A servo drives a cross shaft through a toothed belt. One part on the side rail's outer face must hold both. Datum: the shaft's axis, x toward the press, z up.

- Rail: top z -64, end x -60, M8 T-slots at z -84 and -124.
- Shaft: 20 mm, passes through; inside bearing on M10 bolts at x ±45.
- Servo, inside on a 12 mm adaptor, 5.5 kg: axis z -261, four M8 bolts 92 mm square. It slides 4 mm down and 14 up for the belt, and comes out inward with its 52 mm pulley.
- Pulleys start 11.5 mm outside the rail, the belt 14 mm.
- Carriage: overhangs the rail's face by 2 mm from x 69 on, above z -60.
- Welded inside: strut lug (x 67, z -257), jack lug (x 0, z -352), housing stay (x -10, z 54.5).
- Guard: M4 screws at x -63.5 (z 31, -184) and z -365.5 (x -40, 35).

Belt pull: 300 N. 200 a year, indoors.

With the pulleys starting 11.5 mm outside the rail, the plate has to be thin and smooth on that side. I use 10 mm S235, laser cut, drilled and tapped. It leaves 1.5 mm to the pulleys and still gives the bearing's M10 bolts a full diameter of thread. Being mild steel, it takes the three welded pieces. Powder coat follows the welding.

Four countersunk M8 screws hold it to the rail, at x -48 and 47, on either side of the shaft. Sunk heads keep out of the belt's way.

The servo's bolts run in four upright slots, 9 mm wide, with 18 mm of travel: 4 down and 14 up. The opening between them has the same travel and is 56 mm wide, so the 52 mm pulley passes through with the motor. The shaft has a 35 mm hole.

The plate is 420 mm high and 130.5 mm wide. Beside the carriage's path its edge steps back to x 62, which leaves 7 mm.

The part in CadQuery (millimetres):

```python
"""Servo plate. It lies flat: y is the brief's z, and z points away from the rail.
The constants' x and z count from the machine's middle and the floor; about() turns them into distances from the shaft."""

import math
import cadquery as cq

CLEAR = {3: 3.4, 4: 4.5, 5: 5.5, 6: 6.6, 8: 9, 10: 11}
PITCH = {3: 0.5, 4: 0.7, 5: 0.8, 6: 1, 8: 1.25, 10: 1.5, 12: 1.75}
TAP_ROOM = 3  # pitches that a blind hole is drilled deeper than its thread
GRID = 40
COUNTERSINK = 18
DECK_Z = 850
LOW_SLOT_Z, TOP_SLOT_Z, RAIL_Z = DECK_Z + GRID / 2, DECK_Z + 1.5 * GRID, DECK_Z + 2 * GRID
SKIN_T = 1.5
HOUSING_L = 1630
HOUSING_H = 200
TOP_Z, END_X = DECK_Z + HOUSING_H, HOUSING_L / 2
GUARD_H = 421
GUARD_STEP = 2  # a guard's top lies so much below the housing's
GUARD_Z = TOP_Z - GUARD_STEP - GUARD_H
GUARD_SIDE_SCREWS, GUARD_SILL_SCREWS = (810, 1025), (-790, -715)  # z, x
PLATE_T = 10
PLATE_EDGE_X = -683
RELIEF_X = -688
FRONT_PLATE_SCREWS = [(x, z) for x in (-798, -703) for z in (LOW_SLOT_Z, TOP_SLOT_Z)]
SERVO_SLIDE = (-4, 14)
T5 = 5
BIG_TEETH, SMALL_TEETH, REDUCTION_TEETH = 60, 30, 150
BIG_R, SMALL_R = BIG_TEETH * T5 / math.tau, SMALL_TEETH * T5 / math.tau
PULLEY_X = 750
SHAFT_Z = 994
SHAFT_D = 20
UNIT_E = 90
SERVO = dict(square=110, corner=29, long=189, flange=12, spigot=95, circle=130, shaft=19, out=55)
SERVO_OPENING = 56
GUARD_TAP = 8


def belt_centres(teeth, r1, r2):
    """The distance between two pulleys at which a belt of so many teeth is taut."""
    centres = teeth * T5 / 2
    for _ in range(20):
        lean = math.asin((r1 - r2) / centres)
        centres = (teeth * T5 - r1 * (math.pi + 2 * lean) - r2 * (math.pi - 2 * lean)) / (2 * math.cos(lean))
    return centres


SERVO_Z = SHAFT_Z - belt_centres(REDUCTION_TEETH, BIG_R, SMALL_R)
BOTH = (-1, 1)  # left and right, or down and up


def corners(dx, dy, x=0, y=0):
    """The four points of a rectangular hole pattern about (x, y)."""
    return [(x + i * dx / 2, y + j * dy / 2) for i in BOTH for j in BOTH]


def tap(d, depth, point=118):
    """A blind thread along z; the tap drill runs on below it, and ends in its point."""
    core, deep = round(d - PITCH[d], 1), depth + TAP_ROOM * PITCH[d]
    tip = deep + core / 2 / math.tan(math.radians(point / 2))
    return (
        cq.Workplane("XZ")
        .polyline([(0, 0), (d / 2, 0), (d / 2, depth), (core / 2, depth), (core / 2, deep), (0, tip)])
        .close()
        .revolve(360, (0, 0), (0, 1))
    )


def about(centre, *points):
    return [(x - centre[0], z - centre[1]) for x, z in points]


SERVO_BOLTS = corners(SERVO["circle"] / math.sqrt(2), SERVO["circle"] / math.sqrt(2), -PULLEY_X, SERVO_Z)
SHAFT_AT = (-PULLEY_X, SHAFT_Z)

# Seen from the front, with the cross shaft at the origin. The side rail's face is z = 0.
left, low, top = SKIN_T - END_X, GUARD_Z + SKIN_T, TOP_Z - SKIN_T
edge = [(PLATE_EDGE_X, RAIL_Z + RELIEF_X - PLATE_EDGE_X), (RELIEF_X, RAIL_Z)]
outline = about(SHAFT_AT, (left, top), (left, low), (PLATE_EDGE_X, low), *edge, (RELIEF_X, top))

travel, middle = SERVO_SLIDE[1] - SERVO_SLIDE[0], sum(SERVO_SLIDE) / 2
bolt_slots = [(x, y + middle) for x, y in about(SHAFT_AT, *SERVO_BOLTS)]
opening = [(x, y + middle) for x, y in about(SHAFT_AT, (-PULLEY_X, SERVO_Z))]

plate = (
    cq.Workplane("XY")
    .polyline(outline)
    .close()
    .pushPoints(bolt_slots)
    .slot2D(travel + CLEAR[8], CLEAR[8], 90)
    .pushPoints(opening)
    .slot2D(travel + SERVO_OPENING, SERVO_OPENING, 90)
    .extrude(PLATE_T)
)

plate = (
    plate.faces(">Z")
    .workplane(origin=(0, 0, PLATE_T))
    .pushPoints([(k * UNIT_E / 2, 0) for k in BOTH])
    .hole(10)
    .pushPoints([(0, 0)])
    .hole(SHAFT_D + 15)
    .pushPoints(about(SHAFT_AT, *FRONT_PLATE_SCREWS))
    .cskHole(CLEAR[8], COUNTERSINK, 90)
)

side_tap = tap(4, GUARD_TAP).rotate((0, 0, 0), (0, 1, 0), 90)
for x, y in about(SHAFT_AT, *[(left, z) for z in GUARD_SIDE_SCREWS]):
    plate = plate.cut(side_tap.translate((x, y, PLATE_T / 2)))

sill_tap = tap(4, GUARD_TAP).rotate((0, 0, 0), (1, 0, 0), -90)
for x, y in about(SHAFT_AT, *[(x, low) for x in GUARD_SILL_SCREWS]):
    plate = plate.cut(sill_tap.translate((x, y, PLATE_T / 2)))

result = plate
```
